This removable panel closes the rear of an electrics bay, and a technician takes it off with a key to reach the wiring. The opening is 1,010 mm wide and 630 mm high; measured from its centre, seen from outside, M5 threads wait in the frame at x = ±150 and ±450, y = ±330, and the frame offers at least 30 mm of flat face all round. The panel carries a 120 mm fan at (-330, -170) with holes 105 mm apart, which blows out, turns its blades 3.5 mm behind the sheet and must be safe from fingers, a C20 mains inlet at (330, -220) with a body of 32.4 × 24.4 mm and screws 42 mm apart, and a press-in M4 earth stud at (330, -150); 12 are needed a year.

The panel closes a hole, holds two light fittings and must conduct to earth, so 1.21 mm steel sheet is enough. It is laser-cut flat, and every opening comes in the same cut. It laps the frame by 25 mm on each side, giving 1,060 × 680 mm, which leaves 10 mm from the screw holes' centres to the edge.

Eight 5.5 mm holes match the frame's threads. Instead of a separate guard outside, the fan blows through thirteen slots cut in the sheet. They are 4 mm wide at 8 mm pitch, and leave 4 mm bars between them. Slots of 7 mm would keep out a whole finger but not a fingertip: the blades turn 4.7 mm behind the sheet's outer face, and ISO 13857 asks for 20 mm behind a slot of that width. Behind a slot of 4 mm, 2 mm is enough, so the fan is safe from fingers. The price is air: 49 cm² stay open, 15% less than with 7 mm slots at 12 mm pitch.

The inlet's window is 33 × 25 mm. The earth stud is pressed into a plain 4 mm hole close above it, so its lead runs with the inlet's to the bay's earth terminals. Hands hold this sheet when it is off, so rim and slots are broken on both sides before powder coating.

The model, in FreeCAD:

```python
"""Right rear sheet. Comes off with a key, and opens the electrics bay from the rear."""

import math
import FreeCAD as App
import Part
from FreeCAD import Vector

UP = Vector(0, 0, 1)
SIDES = (-1, 1)
CLEAR = {3: 3.4, 4: 4.5, 5: 5.5, 6: 6.6, 8: 9, 12: 13}
STUD = (4, 10)
THIN = 1.21
WIDTH = 2200
BASE_H = 750
BASE = 60
BASE_SPAN = WIDTH - 2 * BASE
BASE_OPENING = BASE_H - 2 * BASE
BASE_BAY = (BASE_SPAN - BASE) / 2
SERVICE_LAP, SERVICE_SCREWS = 25, (-450, -150, 150, 450)  # the sheet behind the electrics is screwed onto the rails
LANE = 15
FAN = 120
FAN_HOLES = 105
FAN_AT = (-330, -170)
INLET_AT = (330, -220)
INLET_SCREW = 21
REAR_EARTH = (330, -150)


def corners(a, b):
    return [(p * a, q * b) for p in SIDES for q in SIDES]


def round_holes(points, d):
    return [Part.makeCylinder(d / 2, 2 * THIN, Vector(x, y, -THIN)) for x, y in points]


def around(at, points):
    return [(at[0] + x, at[1] + y) for x, y in points]


def rounded_plate(at, length, width, radius, thickness):
    """A plate with rounded corners, centred on at and on z = 0."""
    corner = Vector(at[0] - length / 2, at[1] - width / 2, -thickness / 2)
    plate = Part.makeBox(length, width, thickness, corner)
    upright = [e for e in plate.Edges if e.BoundBox.ZLength > thickness / 2]
    return plate.makeFillet(radius, upright)


def slot(at, length, width):
    x, y = at
    r = width / 2
    c = length / 2 - r
    a = Vector(x - c, y - r, -THIN)
    b = Vector(x + c, y - r, -THIN)
    d = Vector(x + c, y + r, -THIN)
    e = Vector(x - c, y + r, -THIN)
    outline = Part.Wire([
        Part.LineSegment(a, b).toShape(),
        Part.Arc(b, Vector(x + c + r, y, -THIN), d).toShape(),
        Part.LineSegment(d, e).toShape(),
        Part.Arc(e, Vector(x - c - r, y, -THIN), a).toShape(),
    ])
    return Part.Face(outline).extrude(UP * (2 * THIN))


def grille(at, radius):
    """Slots 4 wide at 8 pitch, too narrow for a fingertip, within a circle."""
    rows = (radius - 6) // 8
    return [
        slot((at[0], at[1] + y), 2 * math.sqrt(radius**2 - y**2), 4)
        for y in range(-8 * rows, 8 * rows + 1, 8)
    ]


def fan_cut_out():
    return grille(FAN_AT, FAN // 2 - 3) + round_holes(
        around(FAN_AT, corners(FAN_HOLES / 2, FAN_HOLES / 2)), CLEAR[4]
    )


def inlet_cut_out():
    inlet = rounded_plate(INLET_AT, 33, 25, 2, 2 * THIN)  # IEC 60320 C20
    return [inlet] + round_holes(around(INLET_AT, [(s * INLET_SCREW, 0) for s in SIDES]), CLEAR[3])


def service_screws():
    return [(x, s * ((BASE_OPENING + BASE) / 2 - LANE)) for x in SERVICE_SCREWS for s in SIDES]


sheet = rounded_plate((0, 0), BASE_BAY + 2 * SERVICE_LAP, BASE_OPENING + 2 * SERVICE_LAP, 3, THIN)
sheet = sheet.cut(
    fan_cut_out()
    + inlet_cut_out()
    + round_holes([REAR_EARTH], STUD[0])
    + round_holes(service_screws(), CLEAR[5])
)

result = sheet
Part.show(result)
```
